A robot vacuum's battery pack must not rattle. It weighs 0.4 kg and hangs in a well, pressed up against ribs in the roof by one pad near each end, on the door below.

Datum: the pack's middle, on the door's inner face. The pads sit at 58 mm to either side along the pack. The pack's underside is 1.5 mm above the door. The pack is 135 mm long and 38 wide, with its long edges rounded to 9 mm, so only the middle 20 mm of its width is flat. Ribs on the door stand 17.6 mm to each side of the middle line.

The robot jolts over thresholds. The pack gets warm while it charges. Each robot takes two pads, which makes 120,000 a year. They must stay on the door when it is opened.

Foam sheet, 2 mm thick, is squeezed to 1.5 mm in the gap. That quarter of its thickness keeps the pack against the ribs above and takes up differences between packs.

Each pad is 20 mm across the pack, the full width of its flat underside; more would only lie under the rounded edges. Along the pack it is 14 mm, so at 58 mm from the middle it ends at 65, inside the pack's end at 67.5. The two pads share the 4 N weight over 560 mm², 0.007 MPa. Squeezed by a quarter, the foam must press back harder than that, or the pack sinks off the ribs; a very soft foam would let it. So the sheet must be microcellular polyurethane that gives 0.035 to 0.06 MPa at that squeeze and takes little set in the warmth. Its push is then at least 20 N, five times the weight, which leaves 16 N for jolts.

The pads are die-cut and glued to the door. Corners rounded to 2 mm are less likely to peel than sharp ones.

CAD program (CadQuery, mm):

```python
"""Battery pad. Its origin is the middle of its glued face, 58 mm along the pack from the datum; x runs along the pack, z up from the door."""

import cadquery as cq

thickness = 2

result = (
    cq.Workplane("XY")
    .rect(14, 20)
    .extrude(thickness)
    .edges("|Z")
    .fillet(2)
)
```
